- Holds a shaft seal between the gear and the motor of a robot joint, and clamps the motor's front bearing.
- Datum: the gear-side face of the bearing's outer ring, which is 37 mm across. Only the face outside 33 mm diameter may be touched.
- The housing has a 40 mm bore around that face. It opens 2.65 mm towards the gear into a recess 56 mm across, whose floor has four M2.5 threads at radius 23.5 mm, at 0, 90, 180 and 270°. These threads run through to the motor's winding.
- The gear turns at 3,000 rpm, 6 mm from the datum. Nothing may reach it.
- Seal: 28 × 35 × 4 mm, pressed in from the gear's side.
- Gear thrust on the bearing: up to 170 N. Grease must not reach the motor.
- Three in each arm, 3,000 a year.

Two jobs share 6 mm of length. The carrier uses 5 and leaves 1 mm to the spinning gear, so its screws are countersunk and their heads lie 0.1 mm below the face.

It is turned from 6061-T6 bar, so that the seal's 35 mm pocket and the pilot run true. The pocket is 4 mm deep and ends on a 1 mm web. The seal stops on one side of the web, and the other side presses on the bearing's outer ring. The web's 33 mm bore stays clear of the inner ring.

The flange is 55 mm across and 2.2 mm thick. With the web on the bearing it stands 0.15 mm off the recess floor, so the screws load the bearing and not the housing. At 0.25 N·m each the four give about 1.6 kN, against 170 N of thrust.

The pilot has 0.03 mm of play in its bore, and sealant there stops the grease. The four threads are open to the motor as well, so the screws go in with thread locker, which seals them.

The part in CadQuery (millimetres):

```python
"""Large seal carrier. z points from the gear to the motor, and the brief's datum is at z = 40."""

import math
import cadquery as cq

CLEARANCE = {2.5: 2.9, 3: 3.4, 4: 4.5, 5: 5.5, 6: 6.6}
SUNK_HEAD_D = {2.5: 5.6, 4: 9, 5: 11.2}
SLIP = 0.03
LEAD_IN = 0.4
FLANGE_HUB = 5
SEAL_WIDTH = 4
SEAL_WEB = 1
CARRIER_FLANGE = 2.2
CARRIER_WALL = 1.5
CARRIER_SCREWS = 4
CARRIER_SCREW_OFFSET = 5
CARRIER_EDGE = 4
CARRIER_HEAD_DROP = 0.1


class JointSize:
    """One size of joint, with heights along its axis."""

    def __init__(self, cup_length, ball_d, ball_shoulder_d, seal_d):
        self.ball_shoulder_d = ball_shoulder_d
        self.seal_d = seal_d
        self.gear_top = FLANGE_HUB + cup_length
        self.seal_z = self.gear_top + 1
        self.front_z = self.seal_z + SEAL_WIDTH + SEAL_WEB
        self.carrier_pilot_d = ball_d + 2 * CARRIER_WALL
        self.carrier_screw_r = ball_d / 2 + CARRIER_SCREW_OFFSET
        self.carrier_d = 2 * (self.carrier_screw_r + CARRIER_EDGE)


LARGE = JointSize(
    cup_length=29,  # size 20 gear
    ball_d=37, ball_shoulder_d=33, seal_d=35)  # bearing 6805


def broken(corners):
    """An outline's points; a corner with a third number is chamfered by that much."""
    points = []
    for k, (u, v, *chamfer_size) in enumerate(corners):
        if not chamfer_size:
            points.append((u, v))
            continue
        for other in (corners[k - 1], corners[(k + 1) % len(corners)]):
            share = chamfer_size[0] / math.dist((u, v), other[:2])
            points.append((u + (other[0] - u) * share, v + (other[1] - v) * share))
    return points


def countersink_d(thread, drop):
    return SUNK_HEAD_D[thread] + 2 * drop


def carrier_outline(s):
    """The shaft seal stops on its web, and the web's back bears on the front bearing's outer ring."""
    pilot, flange_top, web_z = (s.carrier_pilot_d - SLIP) / 2, s.seal_z + CARRIER_FLANGE, s.seal_z + SEAL_WIDTH
    outside = [(s.carrier_d / 2, s.seal_z, LEAD_IN), (s.carrier_d / 2, flange_top), (pilot, flange_top), (pilot, s.front_z, LEAD_IN)]
    bore = [(s.seal_d / 2, s.seal_z, LEAD_IN), (s.seal_d / 2, web_z), (s.ball_shoulder_d / 2, web_z), (s.ball_shoulder_d / 2, s.front_z)]
    return outside + bore[::-1]


s = LARGE

result = (
    cq.Workplane("XZ")
    .polyline(broken(carrier_outline(s)))
    .close()
    .revolve(360, (0, 0), (0, 1))
    .faces("<Z")
    .workplane(origin=(0, 0, s.seal_z))
    .polarArray(s.carrier_screw_r, 0, 360, CARRIER_SCREWS)
    .cskHole(CLEARANCE[2.5], countersink_d(2.5, CARRIER_HEAD_DROP), 90)
)
```
